House a robot's elbow drive and carry its forearm; 300 a year, dusty hall. Distances run back from the mouth. A 156 × 178 × 6 mm lip seal sits just inside it. The drive goes in from the mouth: its Ø175 flange seats at 36, with a Ø145.9 pilot behind it and twelve M6 screws on Ø158 that reach 15 past the seat. On the same circle, 15° anticlockwise from the neck as seen from the mouth, a Ø6 dowel stands 7 out of the flange's back. Behind come a Ø132 motor and a Ø140 board with wires round it to Ø167; the drive ends at 201. A cover with a Ø194 lip bore, 2.8 deep, seats at 193 on a 1.5 mm O-ring, and has room for the rest. Its four M4 screws lie at 88 radius. The forearm's axis crosses at 96. Its collar, with a Ø168 face, Ø129.9 pilot and twelve M6 on Ø150, seats 109 from the drive's axis; a 6 × 14 mm dowel on Ø150, also 96 from the mouth and on the clockwise side as seen from there, is pressed 9 deep into the neck and clocks it. Peak torque is 800 N m.

The shape is a T: a barrel for the drive and a neck for the forearm. Cut from solid it would be mostly chips, so I sand-cast it in A356-T6 over one core, with 2.5 mm of stock on the seats, and mill it from its three ends.

The barrel is Ø200 with a 6 mm wall, which leaves Ø188 inside for the wires. Torque enters at a bulkhead behind the drive's flange, 17 mm thick and 16 on the neck's side, enough for the screws' 15 mm of thread; its Ø146 bore centres the drive. Towards the mouth the outside narrows to Ø185 round the Ø178 seal seat.

At the rear the wall thickens to 9 to hold the O-ring's groove and the cover's spigot, with four bosses for the screws. The neck tapers to the collar's Ø168, where a Ø130 bore and twelve M6 threads take the forearm.

CAD program (CadQuery, mm):

```python
"""Elbow housing. z = 0 lies 30 behind the mouth, +z looks out of it, and the neck points to +x.

The gear sits at z = 0 on the motor case's 6 mm flange, and that flange on the housing at z = -6, which is 36 from the mouth.
"""

import math
import cadquery as cq

PILOT_PLAY = 0.1  # comes off a spigot in a large or milled seat
MOUTH_LEAD = 0.8  # chamfer on milled bores and spigots
STOCK = 2.5  # left on the castings' machined faces
PITCH = {4: 0.7, 6: 1}

# motor case and cover seat
case_flange = 6
wall = 6  # of the cast housing
bulkhead = 16
taper = 44  # length of the housing's cone
rebate = 3  # under the cover's lip
rim_width = 9
boss = 14
boss_in = 12  # cover screws from the outside
cover_screw = 4
seal = 6  # width
pin = (6, 20)  # the dowels that clock gear, motor case and output: diameter, length
COVER_LIP = 3
GROOVE_WIDTH = 2
GROOVE_DEPTH = 1.15
COVER_SCREWS = (30, 150, 210, 330)  # degrees from the neck

# gear and barrel
flange = 175
pcd = 158
count = 12
screw = 6
out = 30  # output face, level with the housing's mouth
pilot = 146  # motor case in the housing
radius = 100  # barrel
mouth = 92.5  # barrel's radius at its mouth
seat = -case_flange
lip_bore = flange + 1
seal_bore = flange + 3

# housing
COLLAR_D, COLLAR_PCD, COLLAR_SCREWS, COLLAR_PILOT = 168, 150, 12, 130
COLLAR_STEP = 4
COLLAR_THREAD = 13.5
COLLAR_PIN = (0, COLLAR_PCD / 2)
DOWEL = 6
DOWEL_DEPTH = 9
length = 190  # mouth to the cover's seam
neck_at = 96  # mouth to the neck's axis
face = 109  # barrel's axis to the neck's face
neck = ((94, 25), (COLLAR_D / 2, face))  # the neck's outline, (radius, x), from inside the barrel to its face
blend = 6
rim = out - length - COVER_LIP
neck_z = out - neck_at

BARREL = cq.Plane.named("XZ")
NECK = cq.Plane(origin=(0, 0, neck_z), xDir=(0, 0, -1), normal=(0, -1, 0))


def polar(radius, angles):
    return [(radius * math.cos(math.radians(a)), radius * math.sin(math.radians(a))) for a in angles]


def turned(points, plane=BARREL):
    """Revolves a half section, (radius, height), about the plane's y axis."""
    return cq.Workplane(plane).polyline(points).close().revolve(360, (0, 0), (0, 1))


def band(inner, outer, low, high):
    """The half section of a ring, by its diameters."""
    return [(inner / 2, low), (outer / 2, low), (outer / 2, high), (inner / 2, high)]


def steps_down(top, *steps):
    """The half section of a bore that opens at top and goes down in (diameter, floor) steps, with a lead-in at its mouth."""
    points, level = [(0, top), (steps[0][0] / 2 + MOUTH_LEAD, top)], top - MOUTH_LEAD
    for diameter, floor in steps:
        points += [(diameter / 2, level), (diameter / 2, floor)]
        level = floor
    return points + [(0, level)]


def drill_depth(size, thread):
    return thread + 1.7 * PITCH[size]


def near(x, y):
    return cq.selectors.NearestToPointSelector((x, y, 0))


def saddle(part):
    """The edges where a neck meets its barrel."""
    return part.edges().filter(lambda e: e.geomType() not in ("LINE", "CIRCLE") and e.Center().x > 0.1 * radius)


cover_screws = polar(radius - boss_in, COVER_SCREWS)

barrel = (
    cq.Sketch()
    .polygon([(0, out), (mouth, out), (radius, out - taper), (radius, rim), (0, rim), (0, out)])
    .vertices(near(radius, out - taper))
    .fillet(0.6 * radius)
    .reset()
)
skin = (
    cq.Workplane(BARREL)
    .placeSketch(barrel)
    .revolve(360, (0, 0), (0, 1))
    .union(turned([(0, neck[0][1]), *neck, (0, face)], NECK))
)
skin = saddle(skin).fillet(blend)

# What the sand core leaves hollow
inner, back, rim_bore = radius - wall, seat - bulkhead, radius - rim_width
lip, pilot_cast, over = lip_bore / 2 - STOCK, pilot / 2 - STOCK, 2 * STOCK
neck_throat = COLLAR_PILOT - 2 * STOCK - 1

# the barrel's wall runs on round the gear
room = turned(band(0, neck_throat, 0.4 * radius, face + over), NECK).cut(
    cq.Workplane("XY", origin=(0, 0, back)).circle(inner + 2).extrude(3 * out - back)
)
room = saddle(room).fillet(4)

core = (
    cq.Sketch()
    .polygon([
        (0, out + over), (lip, out + over), (lip, seat + STOCK), (pilot_cast, seat + STOCK),
        (pilot_cast, back - 1), (inner, back - 3), (inner, rim + 3 * rim_width),
        (rim_bore, rim + rim_width), (rim_bore, rim - over), (0, rim - over), (0, out + over),
    ])
    .vertices(near(lip, seat + STOCK))
    .fillet(2)
    .reset()
    .vertices(near(inner, back - 3))
    .fillet(4)
    .reset()
)
room = room.union(cq.Workplane(BARREL).placeSketch(core).revolve(360, (0, 0), (0, 1)))

boss_top = rim + 4 * cover_screw
screw_boss = turned([
    (0, rim - over), (boss / 2, rim - over), (boss / 2, boss_top),
    (boss / 5, boss_top + boss / 2), (0, boss_top + boss / 2),
])
for x, y in cover_screws:
    room = room.cut(screw_boss.translate((x, y, 0)))

housing = skin.cut(room)

# seal seat, room for the gear's flange, and the motor case's pilot
housing = housing.cut(
    turned(steps_down(out, (seal_bore, out - seal - 1), (lip_bore, seat), (pilot, seat - bulkhead - 3)))
)
pin_proud = (pin[1] - case_flange) / 2  # how far the dowel in the motor case's flange stands out on each side
housing = (
    housing.copyWorkplane(cq.Workplane("XY", origin=(0, 0, seat)))
    .polarArray(pcd / 2, 0, 360, count)
    .hole(screw, bulkhead + 4)
    .pushPoints(polar(pcd / 2, [180 / count]))
    .hole(pin[0], pin_proud + 1)
)

# cover seat
groove_radius = radius - rebate - 2.5
cover_thread = 2 * cover_screw + 2
housing = (
    housing.cut(turned(band(2 * (radius - rebate) - PILOT_PLAY, 2 * radius + 2, rim, rim + COVER_LIP)))
    .cut(turned(band(2 * groove_radius - GROOVE_WIDTH, 2 * groove_radius + GROOVE_WIDTH, rim, rim + GROOVE_DEPTH)))
    .copyWorkplane(cq.Workplane(cq.Plane(origin=(0, 0, rim), xDir=(1, 0, 0), normal=(0, 0, -1))))
    .pushPoints(cover_screws)
    .cboreHole(cover_screw - PITCH[cover_screw], cover_screw, cover_thread, drill_depth(cover_screw, cover_thread))
)

# neck
housing = (
    housing.cut(turned(steps_down(face, (COLLAR_PILOT, face - COLLAR_STEP - 1)), NECK))
    .copyWorkplane(cq.Workplane(cq.Plane(origin=(face, 0, neck_z), xDir=(0, 0, 1), normal=(1, 0, 0))))
    .polarArray(COLLAR_PCD / 2, 15, 360, COLLAR_SCREWS)
    .cboreHole(6 - PITCH[6], 6, COLLAR_THREAD, drill_depth(6, COLLAR_THREAD))
    .pushPoints([COLLAR_PIN])
    .hole(DOWEL, DOWEL_DEPTH)
)

result = housing
```
